This shaft turns the conveyor's chain sprocket. Measure from the chain's centreline, positive toward the motor.

- Sprocket: plastic, 42 mm wide, centred on 0, bore 25, keyway 8 wide and 3.3 deep in the hub.
- Bearings: bore 20, inner rings from 46 to 66.5 on both sides, each with a set screw.
- Side plates: inner faces at ±68.5. The motor side has a 28 mm hole; the other side is closed.
- Gearhead: hollow shaft, bore 17, keyway 5 wide, from 82 to 172. It must slide on from outside.

The motor gives 16 N m, 20 at its peak, at 27 rpm. The chain pulls up to 325 N at the middle. The conveyor is wiped down wet. 300 a year.

The shaft steps down both ways from the sprocket, so each bearing goes on from its own end and stops at a shoulder. That gives a 25 mm seat to ±46, 20 mm journals, and a 17 mm end to 132, which puts 50 mm inside the gearhead. The closed end stops at 66, clear of the plate. All diameters are 0.02 under nominal so the parts slide on.

It is turned from 304 bar because it gets wet. The weakest section is the 17 mm end at its 3 mm keyway. Taken as 14 mm round, 20 N m gives 16 · 20 000 / (π · 14³) = 37 MPa, which 304 carries easily.

The sprocket's key is 8 x 7 x 36 because the hub is plastic: 1600 N on 3 x 28 mm is 19 MPa. The motor's key is 5 wide and 40 long. Both keyways lie on the same side, so they are milled in one set-up.

CAD program (OpenSCAD, mm):

```openscad
// Drive shaft. It lies between two bearings; the gearhead slides onto its end at -z.

$fn = 96;

SHAFT_D = 25;
JOURNAL_D = 20;
MOTOR_SHAFT_D = 17;
SHAFT_SHOULDER = 46;
SHAFT_PLAY = 0.02;
SHAFT_ENDS = [-132, 66];
MOTOR_KEY_W = 5;  // keyed shaft 17
MOTOR_KEY_L = 40;
MOTOR_KEY_SINK = 3;
MOTOR_KEY_Z = SHAFT_ENDS[0] + 4 + MOTOR_KEY_L / 2;
KEY_W = 8;
KEY_L = 36;
KEY_SINK = 4;
// diameter, z, length, width, sink
SHAFT_KEYWAYS = [
    [SHAFT_D, 0, KEY_L, KEY_W, KEY_SINK],
    [MOTOR_SHAFT_D, MOTOR_KEY_Z, MOTOR_KEY_L, MOTOR_KEY_W, MOTOR_KEY_SINK]
];

back = SHAFT_ENDS[0];
tip = SHAFT_ENDS[1];
end = MOTOR_SHAFT_D - SHAFT_PLAY;
journal = JOURNAL_D - SHAFT_PLAY;
seat = SHAFT_D - SHAFT_PLAY;

// Revolves an outline of [diameter, z] corners about z.
module turn(corners) {
    rotate_extrude()
        polygon([for (c = corners) [c[0] / 2, c[1]]]);
}

// Round-ended keyway, sunk from the +y side of a shaft of diameter d.
module keyway(d, z, length, width, sink) {
    translate([0, d / 2, z])
        rotate([90, 0, 0])
            linear_extrude(sink)
                hull()
                    for (s = [-1, 1])
                        translate([0, s * (length - width) / 2])
                            circle(d = width);
}

difference() {
    turn([
        [0, back], [end - 2, back], [end, back + 1],
        [end, -tip], [journal, 1.5 - tip],
        [journal, -SHAFT_SHOULDER], [seat, -SHAFT_SHOULDER],
        [seat, SHAFT_SHOULDER], [journal, SHAFT_SHOULDER],
        [journal, tip - 1], [journal - 2, tip], [0, tip]
    ]);
    for (k = SHAFT_KEYWAYS)
        keyway(k[0], k[1], k[2], k[3], k[4]);
}
```
